Close the belly of a pallet shuttle and carry what stands in it. Datum: belly z = 0, x and y from the middle, in mm.

Side plates' inner faces lie at x ±400. Bulkheads with feet 770 wide stand at |y| 492 to 502; guide rollers turn beside the feet. End panels' inner faces are at y ±547.

It carries a 15 kg battery and gearmotors of 12 and 6 kg. An electrical plate sits 8 above the belly on five press-in standoffs, 7.1 across, at (-119, -353), (-8, -311), (145, -380), (-70, -478) and (150, -478). Timing pins of 6 enter at (0, ±270); a buzzer sounds down at (37, -333).

Keys pass the sides above z 12: at x -400, y -178 to -112 and -36; at x 400, y 152 to 218. Towing gear needs an open nose at x -240 to -78 at the -y end, and half a turn round at the other. Air enters below y ±255. Dry stores; 300 a year.

The pan has to join many pieces but carries only some 35 kg between frame plates, so I use 3 mm S235 sheet, laser-cut and folded. At 300 a year that needs no die.

The main floor is 800 mm wide and 980 long. Lips 24 mm high stiffen its long edges and lie against the side plates. They are notched down to z = 12 where the keys pass.

From the bulkheads on, the floor narrows to 770 mm tongues, flush with the bulkheads' feet and clear of the guide rollers. The tongues end 0.5 mm short of the end panels. Each has a 162 mm wide opening for the towing gear.

Twelve slots of 60 x 6 mm at each end let air in, and a 16 mm hole lets the buzzer be heard. The standoff and timing holes are reamed after cutting, because one set takes a press fit and the other locates a shaft.

The model, in build123d:

```python
"""Floor pan."""

from math import cos, radians
from types import SimpleNamespace as Sizes
from build123d import *

LENGTH = 1100
SEAM = 0.5
PLATE = 10
SHEET = 3
BULKHEAD_Y = 492
SIDE_X = 400
PARTITION_X = 200
FRONT_Y = BULKHEAD_Y + PLATE
PAN_LIP, PAN_TONGUE = 24, 770
VENT, VENT_PITCH, VENT_COUNT, VENT_Y = (6, 60), 20, 12, 255  # in the floor, under the lift shafts
ACCESS_D, ACCESS_SILL = 12, 12  # a straight key reaches the gearmotors' feet and the tensioner through the side plates, over the pan's lip
BELLY_GAP = (-240, -78)  # each nose is open from below here, at towing eye, rescue socket and antenna
STANDOFF_D = 7.1
LOCK = Sizes(D=65, length=26, flange=10, circle=53)  # self-centring locking assembly 40 x 65
TOOTH_W = 7
STRAND = 13.92
AXLE_Z = 87
TRAVEL_CHAIN_X = 154
TRAVEL_TEETH = (15, 26)
TRAVEL_PINION = Sizes(teeth=TRAVEL_TEETH[0], bore=20, hub=44, ends=(-22, 6), rows=(0,), screw_z=-14, key=22)
LIFT_Y = 270
LIFT_Z = 80
TIMING_D = 6  # a pin through shaft and floor holds each shaft at bottom dead centre while its sprocket is locked
LIFT_CHAIN_X = -164.5
CHAIN_OFFSET = 16.5
LIFT_TEETH = (16, 32)
DUPLEX = (STRAND + TOOTH_W) / 2  # from the middle of two rows of teeth to their outer sides
LIFT_SPROCKET = Sizes(teeth=LIFT_TEETH[1], bore=LOCK.D, hub=90, ends=(-DUPLEX - 9.5, DUPLEX + 1.5), rows=(-STRAND / 2, STRAND / 2), screw_z=None, key=None)
LIFT_PINION = Sizes(teeth=LIFT_TEETH[0], bore=32, hub=50, ends=(-CHAIN_OFFSET - DUPLEX - 4.5, CHAIN_OFFSET + DUPLEX + 1.5),
                    rows=[s * CHAIN_OFFSET + z for s in (-1, 1) for z in LIFT_SPROCKET.rows], screw_z=0, key=50)
TENSIONER = Sizes(y=-36, d=24, length=34, sleeve=16, collar=22, collar_l=3, tongue=6, slot=12, travel=67)  # it takes up a pair of links
MOUNT = Sizes(t=15, w=60, length=70, offset=10, screws=40, foot_z=18, spacer_z=146, top=157)  # offset: toward the battery, clear of the spreading strands
TAKE_UP, LET_OFF = 13, 2  # from where a new chain is taut
MOUNT_SLOT, MOUNT_SHIFT = TAKE_UP + LET_OFF, (TAKE_UP - LET_OFF) / 2
JACK = Sizes(edge=44, gap=3, screw=35)  # the edge that it pushes, from the reducer's axis; on to the strap's ear; a set screw, threaded all along
MOUNT_X = PARTITION_X - MOUNT.length - PLATE  # the reducers' faces
LIFT_GEAR = Sizes(side=-1, y=-160.5, z=LIFT_Z, ratio=100, body=115, length=150, pilot=80, circle=100, screw=8, start=45, sunk=True, shaft=LIFT_PINION.bore,
                  reach=72, plate=116, windows=((-150, -55), (40, 205)), pinion=LIFT_PINION, pinion_z=-LIFT_CHAIN_X - MOUNT_X)
TRAVEL_GEAR = Sizes(side=1, y=200.5, z=AXLE_Z, ratio=10, body=80, length=100, pilot=60, circle=70, screw=6, start=0, sunk=False, shaft=TRAVEL_PINION.bore,
                    reach=40, plate=2 * JACK.edge, windows=((-205, -40), (40, 170)), pinion=TRAVEL_PINION, pinion_z=TRAVEL_CHAIN_X - MOUNT_X)
GEARS = (LIFT_GEAR, TRAVEL_GEAR)
GEAR_STANDOFFS = [(-119, -353), (-8, -311), (145, -380), (-70, -478), (150, -478)]
BUZZER = Sizes(at=(37, -333), size=(30, 30, 22), feet=(0, 42), mouth=16)  # it sounds down through plate and floor
DOWN = (Align.CENTER, Align.CENTER, Align.MAX)
Z = Vector(0, 0, 1)


def outline(points):
    """A face from its corners, given either way round."""
    area = sum(a[0] * b[1] - a[1] * b[0] for a, b in zip(points, [*points[1:], points[0]]))
    return Polygon(*(points if area > 0 else points[::-1]), align=None)


def strip(plane, points, thickness, radius):
    """Section of sheet that is folded along a centre line."""
    line = [Vector(p) for p in points]
    normals = [Z.cross((b - a).normalized()) * thickness / 2 for a, b in zip(line, line[1:])]
    shifts = [normals[0], *((a + b) / (1 + cos(radians(a.get_angle(b)))) for a, b in zip(normals, normals[1:])), normals[-1]]
    with BuildSketch(plane) as section:
        outline([tuple(p + s)[:2] for p, s in zip(line, shifts)] + [tuple(p - s)[:2] for p, s in zip(line, shifts)][::-1])
        for k in range(1, len(line) - 1):
            turn = 1 if normals[k - 1].cross(normals[k]).Z > 0 else -1
            fillet(section.vertices().sort_by_distance(line[k] + shifts[k] * turn)[0], radius)
            fillet(section.vertices().sort_by_distance(line[k] - shifts[k] * turn)[0], radius + thickness)
    return section.sketch


def bore(diameter, depth):
    Cylinder(diameter / 2, depth, align=DOWN, mode=Mode.SUBTRACT)


def access_y(gear):
    """The middle of the slot through which a key reaches both screws of a foot."""
    return gear.y - gear.side * (MOUNT.offset + MOUNT_SHIFT)


BUZZER.studs = [(0, 0)]

with BuildPart() as pan:
    x, z = SIDE_X - SHEET / 2, SHEET / 2
    extrude(strip(Plane.XZ, [(-x, PAN_LIP), (-x, z), (x, z), (x, PAN_LIP)], SHEET, SHEET), BULKHEAD_Y - 2, both=True)
    with BuildSketch():  # tongues that floor the noses
        Rectangle(PAN_TONGUE, LENGTH - 2 * (SHEET + SEAM))
        with Locations(*[(-e * sum(BELLY_GAP) / 2, e * LENGTH / 2) for e in (-1, 1)]):
            RectangleRounded(BELLY_GAP[1] - BELLY_GAP[0], LENGTH - 2 * FRONT_Y, 4, mode=Mode.SUBTRACT)
    extrude(amount=SHEET)
    with BuildSketch():
        with Locations(*[(0, e * VENT_Y) for e in (-1, 1)]), GridLocations(VENT_PITCH, 0, VENT_COUNT, 1):
            SlotOverall(VENT[1], VENT[0], rotation=90)
        with Locations(BUZZER.at):
            Circle(BUZZER.mouth / 2)
    extrude(amount=SHEET, mode=Mode.SUBTRACT)
    for gear in GEARS:  # notches behind the side plates' access slots
        with BuildSketch(Plane.YZ.offset(gear.side * SIDE_X)):
            with Locations((access_y(gear), PAN_LIP)):
                RectangleRounded(MOUNT.screws + MOUNT_SLOT + ACCESS_D, 2 * (PAN_LIP - ACCESS_SILL), 3)
            if gear is LIFT_GEAR:
                with Locations((TENSIONER.y, PAN_LIP)):
                    RectangleRounded(ACCESS_D + 6, 2 * (PAN_LIP - ACCESS_SILL), 3)
        extrude(amount=-gear.side * SHEET, mode=Mode.SUBTRACT)
    with Locations(*[(x, y, SHEET) for x, y in GEAR_STANDOFFS]):
        bore(STANDOFF_D, SHEET)
    with Locations(*[(0, e * LIFT_Y, SHEET) for e in (-1, 1)]):
        bore(TIMING_D, SHEET)

result = pan.part
```
